Between the motor case and the gear cover of a small drive we need a floor for the gears. Datum: the output axis and the case's top face (z 0); mm.

Below: the case has a Ø11.02 seat on the axis, whose bearing ends at z -1.6 and needs 0.1 of float, and a Ø2.2 hole at (-12, -7.6). Above: the cover's rim is at z 2.4; its cavity there is 38 x 18 about x -9.6, corners cut back 4.9. Outline 40 x 20.

Gears: the motor pinion, Ø4.1, at x -20.5, z 0.7 to 2.4, drives a Ø16.5 wheel at x -10.75, z 1.05 to 2.25, whose hub starts at z 0.85 and whose Ø2.5 pin passes through. Under the pinion the motor's Ø5 boss stands 0.6 above the case. Above them a second gear turns from z 4.6 on a Ø2 pin at x -20.35; its lower end needs holding, with about 60 N at stall. The output shaft passes on the axis, necked to Ø4.7 beside the wheel. Screws of 2 mm pass at x -27.4 and 8.2, y ±7.8. Greased inside. 2,100 a year.

The second gear's pin stands almost exactly over the motor pinion, so it can't go down into the case. A bridge carries it instead. The bridge is 2 mm thick over a small cave for the pinion, and holds the pin 1.4 mm deep: 60 / (2 x 1.4) = 21 MPa.

The wheel reaches about 1.3 mm under that bridge and can't drop straight in. Its well is therefore 1.6 mm longer toward the output, so the wheel goes down beside the bridge and slides under it with 0.35 mm above.

A shape like this at 2,100 a year suits injection moulding. Glass-filled nylon gives the bridge stiffness. The outer walls, the well and the bridge have 0.7° of draft, and the cave has 1.4°. The ring, the peg, the holes and the lips' inner sides are straight, but at most 2.4 mm deep.

A ring in the bearing's seat and a peg place the deck on the case. The ring also ends 0.1 mm above the bearing and keeps it in. Two lips, 1 mm high, place the cover. The plate is 2.4 mm thick, with 0.8 mm left under the well.

CAD program (CadQuery, mm):

```python
"""Gear deck. A ring in the bearing's seat and a peg place it on the middle case; its two lips place the top cover.
Here z counts from the drive's rear face: the brief's z 0, the case's top face, is at 22.2."""

from math import sqrt
import cadquery as cq

SERVO_L = 40
SERVO_W = 20
SERVO_R = 1
NOSE = 10.4  # output axis to the near end
MID_X = NOSE - SERVO_L / 2
DECK_Z = 22.2
COVER_Z = 24.6
CORNERS = [(MID_X + x, y) for x in (-17.8, 17.8) for y in (-7.8, 7.8)]  # the four long screws
DRAFT = 0.7
COVER_WALL = 1
ROOM_CORNER = 4.9
CASE_HOLE = 2.2
PEGS, PEG_L, LIP_H = [(-12, -7.6), (-12, 7.6)], 1.2, 1  # dowel holes through the middle case, and the deck's lip inside the top cover
PILOT_PLAY, SLIP, MOUTH = 0.04, 0.02, 0.3  # play of a moulded pilot, play of an anodised seat, and a seat's lead-in
STAGES = [  # module, pinion, wheel, pressure angle, then (shift, thinning of every tooth) for the pinion and for the wheel: 266.8 to 1
    (0.3, 11, 54, 20, (0.4, 0.04), (-0.4, 0.04)),
    (0.3, 12, 52, 20, (0.6, 0.01), (-0.55, 0.08)),  # the larger shift leaves the first pinion a rim round the inner pin
    (0.4, 10, 38, 25, (0.2, 0.02), (-0.2, 0.02)),
    (0.5, 10, 33, 25, (0.2, 0.02), (-0.2, 0.02))]
SPANS = [m * (pinion + wheel) / 2 for m, pinion, wheel, *_ in STAGES]
INNER_X = -SPANS[3]  # pin of the first and the third gear
OUTER_X = INNER_X - SPANS[1]  # pin of the second gear
MOTOR_X = INNER_X - SPANS[0]
INNER_PIN_D = 2.5
OUTER_PIN_D = 2
GEAR_FLOOR, BRIDGE_Z, CAVE_Z, CAVE_D, BRIDGE_D, WELL_R = 23, 26.8, 24.8, 5.6, 8.4, 8.5  # gear deck
WELL_SLIDE = 1.6  # the first gear slides this far to get under the bridge
OUTER_PIN_Z = 25.4
PIN_WAY = INNER_PIN_D + 0.2
BEARING_FLOAT = 0.1
SHAFT_D = 5.2  # above its neck
LOW_BEARING = (4, 11, 4)
LOW_BEARING_Z = 16.6


def level(z, x=0):
    return cq.Workplane("XY", origin=(x, 0, z))


def discs(z, points, d, height, taper=0):
    """Round bosses, or the tools for holes, from the level z."""
    return level(z).pushPoints(points).circle(d / 2).extrude(height, taper=taper)


def room_plan(inset):
    """The inside of a cover at its rim, clear of the corner screws."""
    x, y = SERVO_L / 2 - COVER_WALL - inset, SERVO_W / 2 - COVER_WALL - inset
    corner = ROOM_CORNER - (2 - sqrt(2)) * inset
    points = [
        (x, -y + corner), (x, y - corner), (x - corner, y), (-x + corner, y),
        (-x, y - corner), (-x, -y + corner), (-x + corner, -y), (x - corner, -y)]
    return cq.Sketch().polygon(points + points[:1]).vertices().fillet(1 - inset)


def pilots(z, points, d, height):
    """Round pilots under the face at z, with a lead-in; d is their seat's."""
    return discs(z, points, d - PILOT_PLAY, height).faces("<Z").edges().chamfer(MOUTH)


ring = LOW_BEARING_Z + LOW_BEARING[2] + BEARING_FLOAT - DECK_Z

servo_plan = cq.Sketch().rect(SERVO_L, SERVO_W).vertices().fillet(SERVO_R)
plate = level(DECK_Z, MID_X).placeSketch(servo_plan).extrude(COVER_Z - DECK_Z, taper=DRAFT)
lip = (
    level(COVER_Z, MID_X)
    .placeSketch(room_plan(PILOT_PLAY / 2))
    .extrude(LIP_H, taper=DRAFT)
    .faces(">Z").edges().chamfer(MOUTH)
    .cut(level(COVER_Z, MID_X).placeSketch(room_plan(0.95)).extrude(LIP_H))
    .cut(
        level(COVER_Z, INNER_X + WELL_SLIDE / 2)
        .rect(WELL_R + WELL_SLIDE, 2 * SERVO_W)
        .extrude(LIP_H)
    )
)
well = (
    level(GEAR_FLOOR, INNER_X + WELL_SLIDE / 2)
    .slot2D(WELL_SLIDE + 2 * WELL_R, 2 * WELL_R)
    .extrude(BRIDGE_Z - GEAR_FLOOR, taper=-DRAFT)
)

deck = (
    plate.union(lip)
    .union(discs(COVER_Z, [(OUTER_X, 0)], BRIDGE_D, BRIDGE_Z - COVER_Z, DRAFT))  # carries the outer pin over the motor pinion
    .union(pilots(DECK_Z, [(0, 0)], LOW_BEARING[1] + SLIP, ring))
    .cut(discs(DECK_Z, [(0, 0)], LOW_BEARING[1] - 2.2, ring))
    .union(pilots(DECK_Z, PEGS[:1], CASE_HOLE, -PEG_L))
    .cut(well)
    .cut(discs(DECK_Z, [(MOTOR_X, 0)], CAVE_D, CAVE_Z - DECK_Z, 2 * DRAFT))
    .union(discs(CAVE_Z, [(OUTER_X, 0)], CAVE_D - 0.8, BRIDGE_Z - CAVE_Z, DRAFT))
    .cut(discs(DECK_Z, [(0, 0)], SHAFT_D + 0.4, COVER_Z - DECK_Z))
    .cut(discs(OUTER_PIN_Z, [(OUTER_X, 0)], OUTER_PIN_D, BRIDGE_Z - OUTER_PIN_Z))
    .cut(discs(DECK_Z, [(INNER_X, 0)], PIN_WAY, COVER_Z - DECK_Z))
    .cut(discs(DECK_Z, CORNERS, CASE_HOLE, COVER_Z - DECK_Z))
)

result = deck
```
